When a three-pole breaker interrupts a fault at 600 V, hot gas leaves its arc chutes at the top and at the upper front, and four upright barriers must keep it from joining one pole to the next or to the sides. The poles are 140 apart and their chutes reach 56 to each side and 324 above a steel shelf 3 thick; measured forward from a rear cross strip, the chutes end at 213, a front strip, whose top is 146.5 up, lies at 220, and angle brackets take pairs of 4 mm rivets, 39 apart, at 206 forward and 117 up, and at 14 forward and 320.5 up. The shelf has a slot 4 wide from 146.5 to 172.3 forward, into which each barrier drops before it slides 10 forward and is held down without tools, and spring clips over the rear strip keep it from sliding back; 2,400 are needed a year.

GPO-3, a glass-polyester laminate, resists tracking where arc gas leaves soot, and a flat sheet of it can be routed without any special tool. At 3 mm it enters the 4 mm slot freely.

The sheet is 220 deep at its foot, to fill the space between the strips, and rises 378 above the shelf. That is 54 over the chutes, so gas from the top of one pole has to climb before it can cross. In front, a sheet 220 deep all the way up would end only 7 past the chutes, and gas from their front vents could join round its edge. So from 150 up, clear over the front strip, it runs 47 further forward, to 267, and stands 54 past the chutes there too. Midway between two poles, its faces stand 12.5 from the chutes.

The hook is part of the sheet, so nothing can come loose. It is 25 long and 9 deep on a neck 13.5 wide. It passes the 25.8 slot, and after the slide its toe reaches 9.7 under the steel, with 0.3 of play in height. The neck's inside corners, and the one over the front strip, are rounded to 1.6, which a small cutter can follow and which spares the laminate a sharp notch.

The rivet holes are 4.2; there is one more of that size near the front edge, 66 up.

The model, in build123d:

```python
"""Barrier, lying flat: x = 0 is at the rear strip and forward is negative; y is up, with the top of the shelf at y = 344."""

from build123d import *

O = (0, 0)
THROUGH = 800
PAN_T = 3
UPPER_Z = 344
BARRIER_T = 3
BARRIER_DEEP = 220
BARRIER_TOP = 722
BARRIER_NOSE = (-267, 494)  # lower front corner of the part that runs forward over the front strip
CLEAT_HOLE = 14
CLEAT_RIVETS = (-19.5, 19.5)
FRONT_STRIP_Z = 461
REAR_STRIP_Z = 664.5
HOOK_Y, HOOK_LONG, HOOK_BITE = -182, 25, 10
BARRIER_HOLE = (CLEAT_HOLE - BARRIER_DEEP, 410)


def outline(*corners):
    """A polygon; a third number rounds that corner."""
    points = [c[:2] for c in corners]
    area = sum(a[0] * b[1] - a[1] * b[0] for a, b in zip(points, points[1:] + points[:1]))
    with BuildSketch() as sketch:
        Polygon(*(points if area > 0 else points[::-1]), align=None)
        for x, y, *radius in corners:
            if radius and radius[0]:
                fillet(sketch.vertices().sort_by_distance((x, y, 0))[0], radius[0])
    return sketch.sketch


def tapered(sketch, high, angle):
    with BuildPart() as p:
        extrude(sketch, high)
        draft(p.faces().filter_by(Plane.XY, reverse=True), Plane.XY, angle if high > 0 else -angle)
    return p.part


def pad(sketch, start, end, plane=Plane.XY, draft=0, mode=Mode.ADD):
    """Extrudes a sketch between two heights over a plane. Draft narrows it on its way; a negative one widens it."""
    if draft:
        add(plane.offset(start) * tapered(sketch, end - start, draft), mode=mode)
    else:
        extrude(plane.offset(start) * sketch, end - start, mode=mode)


def holes(d, *centres, plane=Plane.XY):
    with Locations(*[plane * Pos(*c) for c in centres or [O]]):
        Hole(d / 2, THROUGH)


toe, heel, mouth, under = HOOK_Y, HOOK_Y + HOOK_LONG, HOOK_Y + HOOK_BITE + 1.5, UPPER_Z - PAN_T - 0.3
hook = [(mouth, UPPER_Z, 1.6), (mouth, under, 1.6), (toe, under, 2), (toe, under - 9, 2), (heel, under - 9, 2), (heel, UPPER_Z, 1.6)]  # reaches under the shelf
with BuildPart() as p:
    pad(outline((-BARRIER_DEEP, UPPER_Z), *hook, (0, UPPER_Z), (0, BARRIER_TOP), (BARRIER_NOSE[0], BARRIER_TOP), BARRIER_NOSE, (-BARRIER_DEEP, BARRIER_NOSE[1], 1.6)), -BARRIER_T / 2, BARRIER_T / 2)
    holes(4.2, BARRIER_HOLE, *[(y, z + v) for y, z in ((CLEAT_HOLE - BARRIER_DEEP, FRONT_STRIP_Z), (-CLEAT_HOLE, REAR_STRIP_Z)) for v in CLEAT_RIVETS])

result = p.part
```
